Two beam mirrors in a laser cutter stand on round posts. Each post needs a socket in which it can be aligned and then locked. One stands on a fixed shelf, the other on the moving gantry. 600 a year.

Heights are above the mounting face.

- Post: 11.95 mm across, upright. Its foot is 12.5 mm up on the shelf and 1.5 mm up on the gantry.
- The mirror block above it begins at 37.5 mm and 26.5 mm.
- M4 threads in the mounting face, 33 mm apart, with the post midway.
- Alignment: turn the post, change its height, and shift it 3 mm each way, square to the line of the threads.
- Mirror and mount weigh a few hundred grams; the gantry reverses at 5 m/s².
- The setting must survive transport.

A round post that turns and slides in a bore gives two of the three adjustments at once. So the holder is turned from 6061-T6, with the 12 mm bore made in the same chucking as the underside of the foot, which keeps it upright.

The third adjustment is in the foot, 44 mm across and 4 mm thick. Two slots, 33 mm apart and 4.5 mm wide, let it slide 3 mm each way under its M4 screws. The neck is 22 mm across, which leaves 1 mm beside a 9 mm washer.

Height is a compromise between the two places. At 22 mm the holder stays 4.5 mm below the gantry's mirror block, yet still grips the raised post on the shelf over 9.5 mm. That is short, and transport loads it hardest: a jolt of ten times gravity on 0.3 kg pulls with 30 N at the mirror's middle, 60 mm up, which makes 1.4 N m about the post's foot.

An M4 set screw at 17 mm height meets the post in both places. Tightened to 1.5 N m, it presses with about 1.9 kN. On the shelf that acts 4.5 mm above the post's foot and holds 8 N m against tipping in the line of the screw.

Across that line the part as drawn falls short. There the post touches the bore along one line only, and friction, at a coefficient of 0.15, holds less than 1 N m. A jolt from that side can tip the post within its 0.05 mm of play and spoil the setting. The bore must be relieved opposite the screw, with a 9 mm end mill plunged 2.7 mm off centre. The post then rests on two lines a quarter turn apart, each pressed sideways with 0.95 kN, which hold 8 N m across the screw too.

The part in build123d (millimetres):

```python
"""Post holder."""

from build123d import *

CLEAR = {3: 3.4, 4: 4.5, 5: 5.5, 6: 6.6, 8: 9}  # ISO 273, medium
POST_D = 12
HOLDER_HOLES = 33
HOLDER_FOOT = 4
HOLDER_GRUB = 17
HOLDER, HOLDER_SLIDE = (44, 22, 22), 6  # foot, neck, height; its slots move the mirror along the beam that meets it
CUT = Mode.SUBTRACT
SIDES = (-1, 1)
EY = Vector(0, 1, 0)
EZ = Vector(0, 0, 1)


def at(point, z=EZ, x=None):
    """A place whose own z, and x if given, point along these directions."""
    return Plane(point, x_dir=x, z_dir=z).location


def grid(w, h, centre=(0, 0)):
    """The corners of a hole pattern; two points if w or h is 0."""
    return sorted({(centre[0] + i * w / 2, centre[1] + j * h / 2) for i in SIDES for j in SIDES})


def outline(*corners):
    """A face through corners (u, v) or (u, v, radius)."""
    with BuildSketch() as face:
        Polygon(*[c[:2] for c in corners], align=None)
        for c in corners:
            if len(c) == 3:
                fillet(face.vertices().sort_by_distance((c[0], c[1], 0))[0], c[2])
    return face.sketch


def turned(*profile):
    """A round piece from its half section, (radius, z)."""
    with BuildPart() as piece:
        revolve(Plane.XZ * outline(*profile), Axis.Z)
    return piece.part


foot, neck, top = HOLDER[0] / 2, HOLDER[1] / 2, HOLDER[2]
with BuildPart() as holder:
    add(turned((POST_D / 2, 0), (foot, 0), (foot, HOLDER_FOOT), (neck, HOLDER_FOOT), (neck, top - 0.5), (neck - 0.5, top), (POST_D / 2, top)))
    with BuildSketch(), Locations(*grid(HOLDER_HOLES, 0)):
        SlotCenterToCenter(HOLDER_SLIDE, CLEAR[4], rotation=90)
    extrude(amount=HOLDER_FOOT, mode=CUT)
    with Locations(at((0, -neck, HOLDER_GRUB), -EY)):
        Hole(4 / 2, 8)

result = holder.part
```
